A technician pulls a fan module out of a running switch by this piece, with one or two fingers, at up to 100 N straight out or 50 N sideways. It stands on a 1.2 mm steel plate, held from behind by two M3 × 8 screws with 1 mm lock washers, 15 mm above and below the plate's centre, where round lands 7 mm across are free of vents. It may reach 30 mm from the plate, must leave the air as free as it can, and has a knob of 9.2 mm diameter beside it, 16 mm to the right of centre and 16 mm above; 100,000 a year are required.

Zinc die casting gives the whole U in one shot, at this volume for little more than its metal, and holds a tapped thread. Black powder coat finishes it. The U stands upright and its 5.8 mm bar hides little of the vents. It reaches 27.2 mm out and leaves a finger opening of 24.2 × 21.4 mm, with about 8 mm of side clearance to the knob.

The die parts along the middle plane, with 2° of draft. A groove 2.4 mm wide and 1.8 mm deep in each face avoids a thick lump and leaves a 2.2 mm web. Even as a simply supported beam, the grip sees only 100 × 30 / 4 = 750 N·mm, about 28 MPa.

The grooves start 10.5 mm up, so the feet stay solid and round, 6.5 mm across, for the threads. Each is drilled 8 mm deep and tapped for 6.5 mm; the screws reach 5.8 mm in.

CAD program (CadQuery, mm):

```python
"""Handle. The feet stand on y = 0, the grip toward +y; the die parts on z = 0."""

from math import radians, tan
import cadquery as cq

M3 = 3
HANDLE_OUT, HANDLE_PITCH, HANDLE_BAR, HANDLE_R, HANDLE_EDGE, FOOT_D = 27.2, 30, 5.8, 8, 1.2, 6.5
GROOVE_W, GROOVE_H, GROOVE_FROM, GROOVE_LEAN, HANDLE_DRAFT = 2.4, 1.8, 10.5, 0.15, 2
HANDLE_THREAD, HANDLE_DRILL = 6.5, 8
PITCH = 0.5


def bow(width, start, z):
    (xo, yo, ro), (xi, yi, ri) = [
        (
            (HANDLE_PITCH + grow) / 2,
            HANDLE_OUT - (HANDLE_BAR - grow) / 2,
            HANDLE_R - (HANDLE_BAR - grow) / 2,
        )
        for grow in (width, -width)
    ]
    return (
        cq.Workplane("XY", origin=(0, 0, z))
        .moveTo(-xo, start)
        .lineTo(-xo, yo - ro)
        .tangentArcPoint((ro, ro))
        .lineTo(xo - ro, yo)
        .tangentArcPoint((ro, -ro))
        .lineTo(xo, start)
        .lineTo(xi, start)
        .lineTo(xi, yi - ri)
        .tangentArcPoint((-ri, ri))
        .lineTo(ri - xi, yi)
        .tangentArcPoint((-ri, -ri))
        .lineTo(-xi, start)
        .close()
        .val()
    )


bar = cq.Solid.makeLoft(
    [
        bow(HANDLE_BAR, 0, 0),
        bow(HANDLE_BAR * (1 - tan(radians(HANDLE_DRAFT))), 0, HANDLE_BAR / 2),
    ],
    True,
)
groove = cq.Solid.makeLoft(
    [
        bow(GROOVE_W - 2 * lean, GROOVE_FROM + lean, HANDLE_BAR / 2 - depth)
        for depth, lean in ((0, 0), (GROOVE_H, GROOVE_LEAN))
    ],
    True,
)

handle = (
    cq.Workplane(obj=bar)
    .faces(">Z")
    .edges()
    .filter(lambda e: e.Center().y > 1)
    .fillet(HANDLE_EDGE)
    .cut(cq.Workplane(obj=groove))
)
handle = handle.mirror("XY", union=True)

foot = (
    cq.Workplane("YZ")
    .polyline([
        (0, 0),
        (0, FOOT_D / 2),
        (GROOVE_FROM - 0.5, HANDLE_BAR / 2 - 0.15),
        (GROOVE_FROM - 0.5, 0),
    ])
    .close()
    .revolve(360, (0, 0), (1, 0))
)
for x in (-HANDLE_PITCH / 2, HANDLE_PITCH / 2):
    handle = handle.union(foot.translate((x, 0, 0)))

feet = cq.Workplane("ZX").pushPoints([(0, -HANDLE_PITCH / 2), (0, HANDLE_PITCH / 2)])
handle = handle.cut(feet.circle(M3 / 2).extrude(HANDLE_THREAD, combine=False))

feet = cq.Workplane("ZX").pushPoints([(0, -HANDLE_PITCH / 2), (0, HANDLE_PITCH / 2)])
handle = handle.cut(feet.circle((M3 - PITCH) / 2).extrude(HANDLE_DRILL, combine=False))

result = handle
```
